Background: a quadcopter has a top shelf above its circuit boards, where the owner straps light gear such as a receiver or a positioning module.

What it has to do:
- Rest on eight posts, 6 mm in diameter and tapped M3. They stand in pairs on the four diagonals, 54.5 mm from the centre and 11 mm to either side.
- Stay at least 3 mm clear of four propeller discs, 254 mm in diameter, centred on the same diagonals 190 mm out. The discs may turn at the shelf's own height.
- Take 25 mm straps in both directions.
- Let a cable with an 18 mm plug through at the centre.
- Weigh as little as possible, and stand damp and sun.

We need 2,000 a year.

The propellers set the outline. Each disc comes within 190 − 127 = 63 mm of the centre, while the corner of a plain 104 mm square would reach 73.5 mm. I cut the corners back to 59 mm, which leaves 4 mm of air and still covers the heads of the post screws.

The load is light and eight posts support it, so 1.5 mm carbon-epoxy plate is enough. It is routed in one setting.

Eight slots of 39 × 9 mm, two towards each side, take the straps in either direction. They also remove about a quarter of the plate's area. The narrowest web between them is 3 mm, where the inner slots turn the corner. The centre hole is 21 mm for the plug. Four short slots lie on the diagonals between the posts.

The model, in CadQuery:

```python
"""Deck."""

from math import cos, radians, sin
import cadquery as cq

M3_CLEAR = 3.2
WHEELBASE = 380
MOTOR_R = WHEELBASE / 2
PROP_D, PROP_GAP = 254, 4  # the largest propeller, 10 inch, and the room round its disc
ARM_ANGLES = (45, 135, 225, 315)
POST_R = 54.5
BOLT_PITCH = 22
PLATE_ROUND = 2
CORNER_SLOT_W = 4.4
DECK_W, DECK_T, DECK_HOLE = 104, 1.5, 21
DECK_CUT = DECK_W - (MOTOR_R - PROP_D / 2 - PROP_GAP) / cos(radians(45))  # corners set back 4 to clear the propellers at any height
DECK_SLOT_AT, DECK_SLOT_L, DECK_SLOT_W = (23.5, 41), 39, 9
DECK_DIAGONAL_R, DECK_DIAGONAL_L = 48, 16


def pair(r, pitch):
    """Two places across an arm."""
    return [(r, -pitch / 2), (r, pitch / 2)]


def on_arms(r):
    """A pair of screws on each of the four arms."""
    return [
        (x * cos(radians(a)) - y * sin(radians(a)), x * sin(radians(a)) + y * cos(radians(a)))
        for a in ARM_ANGLES
        for x, y in pair(r, BOLT_PITCH)
    ]


POSTS = on_arms(POST_R)


def octagon(width, cut, thickness):
    """A square plate with its corners cut off."""
    return (
        cq.Workplane("XY")
        .box(width, width, thickness, centered=(True, True, False))
        .edges("|Z").chamfer(cut)
        .edges("|Z").fillet(PLATE_ROUND)
    )


deck = octagon(DECK_W, DECK_CUT, DECK_T).faces(">Z").workplane(origin=(0, 0, 0)).hole(DECK_HOLE)
for r in DECK_SLOT_AT:
    deck = deck.polarArray(r, 0, 360, 4).slot2D(DECK_SLOT_L, DECK_SLOT_W, 90).cutThruAll()
deck = (
    deck.polarArray(DECK_DIAGONAL_R, 45, 360, 4)
    .slot2D(DECK_DIAGONAL_L, CORNER_SLOT_W)
    .cutThruAll()
    .pushPoints(POSTS)
    .hole(M3_CLEAR)
)

result = deck
```
